We need 400 hubs a year for the driven wheels of an indoor serving robot. The hub fits a 12 mm axle with a 4 mm key, 12 mm long with round ends, that stands 1.5 mm proud. It seats against a 16 mm spacer, whose face is the datum; the axle reaches 17.5 mm outboard of it, and an M5 screw with an 18 mm washer closes the end. A bonded tyre, 32 mm wide with a 113.1 mm bore, must be centred 11 mm inboard of the datum, over the outer bearing. Inboard there is a bearing housing: its 38 mm nose ends 3 mm from the datum, its flange is 62 mm across, and the arm behind it starts at 30 mm. The wheel passes 5.7 N m at most and bears 135 N radially. Floors are wet-mopped.

The tread has to lie inboard of the hub's own seat, so the hub is a dish that reaches back over the bearing housing. I turn it from 6061-T6 bar, which keeps bore and rim concentric and doesn't rust on wet floors; the keyway is broached.

The rim is 113 mm across and 32 mm wide, from 27 mm inboard to 5 mm outboard. That centres the tyre at 11 mm and clears the arm by 3 mm. Its 4 mm wall leaves a 105 mm opening round the 62 mm flange. The web is 5 mm thick, with 1.5 mm fillets at boss and rim.

The 28 mm boss is 18 mm long, half a millimetre more than the axle, so the end screw clamps the hub and not the axle. At 5.7 N m the key pushes with 950 N on 8 × 1.5 mm of flank: 79 MPa, well under the alloy's yield.

The model, in build123d:

```python
"""Wheel hub. Dished over the bearings. z = 0 is the web's inner face."""

from build123d import *

EDGE = 0.5
WHEEL_D = 125
WHEEL_W = 32
TYRE_T = 6
BEARING_D = 12
HUB_L = 18
HUB_D = 28
WEB_T = 5
RIM_T = 4
KEY = 4
KEYWAY_TO = BEARING_D / 2 + 1.8
HUB_FILLET = 1.5
MIN, MAX = (Align.CENTER, Align.CENTER, Align.MIN), (Align.CENTER, Align.CENTER, Align.MAX)


def block(x0, x1, y0, y1, z0, z1):
    return Solid.make_box(x1 - x0, y1 - y0, z1 - z0, Plane((x0, y0, z0)))


def rims(part, *places):
    """The circular edges at those (diameter, z)."""
    return part.edges().filter_by(GeomType.CIRCLE).filter_by(lambda e: any(abs(2 * e.radius - d) < 0.05 and abs(e.arc_center.Z - z) < 0.01 for d, z in places))


RIM_D = WHEEL_D - 2 * TYRE_T

with BuildPart() as hub:
    with Locations((0, 0, WEB_T)):
        Cylinder(RIM_D / 2, WHEEL_W, align=MAX)
    Cylinder(RIM_D / 2 - RIM_T, WHEEL_W, align=MAX, mode=Mode.SUBTRACT)
    Cylinder(HUB_D / 2, HUB_L, align=MIN)
    Hole(BEARING_D / 2)
    fillet(rims(hub, (HUB_D, WEB_T), (RIM_D - 2 * RIM_T, 0)), HUB_FILLET)
    chamfer(rims(hub, (RIM_D, WEB_T), (RIM_D, WEB_T - WHEEL_W), (HUB_D, HUB_L), (BEARING_D, 0)), EDGE)
    add(block(0, KEYWAY_TO, -KEY / 2, KEY / 2, 0, HUB_L), mode=Mode.SUBTRACT)  # keyway

result = hub.part
```
